A toothed belt on a 60-tooth pulley drifts sideways and must be kept on. This part closes one end of the belt track; the same part serves both ends.

- The pulley offers an 85.6 mm shoulder and a flat end face that reaches out to 94.35 mm.
- A lip on the pulley, out to 87.2 mm, will be bent over the part's inner edge.
- The belt's back runs at 97.8 mm diameter.
- The belt is 15 mm wide in a 16 mm track, so it touches now and then and must not be cut.
- The table lies 65 mm from the pulley's axis, and chips must pass between.
- Only light side forces from the belt; up to 83 rpm.
- 2,000 a year.

With only light side forces, a ring of 1 mm aluminium sheet is enough. The rim is spun over a mandrel, which suits 2,000 a year.

The 86 mm bore slips over the 85.6 mm shoulder and lies 0.6 mm under the bent lip all round. The ring stays flat out to 95 mm, just past the pulley's end face, so it seats fully.

Beyond that the rim flares outward by 10 degrees. A drifting belt then meets a slope and not an edge. The outside is 102 mm, which stands 2.1 mm above the belt's back and leaves 14 mm to the table. 5052-H32 takes this small bend easily.

CAD program (build123d, mm):

```python
"""Pulley flange."""

import math
from build123d import *

CHEEK_D, CHEEK_BORE, CHEEK_T, CHEEK_FLAT_D, CHEEK_FLARE = 102, 86, 1, 95, 10


def sin(degrees):
    return math.sin(math.radians(degrees))


def cos(degrees):
    return math.cos(math.radians(degrees))


def tan(degrees):
    return math.tan(math.radians(degrees))


def half_section(*points):
    """The section of a turned shape, as (radius, z)."""
    with BuildSketch(Plane.XZ) as section:
        Polygon(*points, align=None)
    return section.sketch


def cheek_face(offset, reach=CHEEK_D / 2):
    """A face of the pulley flange, from its bore outward: the belt's side, or the other at an offset of one thickness."""
    knee, run = CHEEK_FLAT_D / 2, (reach - CHEEK_FLAT_D / 2) / cos(CHEEK_FLARE)
    return [(CHEEK_BORE / 2, offset), (knee - offset * tan(CHEEK_FLARE / 2), offset),
            (reach - offset * sin(CHEEK_FLARE), run * sin(CHEEK_FLARE) + offset * cos(CHEEK_FLARE))]


with BuildPart() as cheek:
    revolve(half_section(*cheek_face(0), *reversed(cheek_face(CHEEK_T))), Axis.Z)

result = cheek.part
```
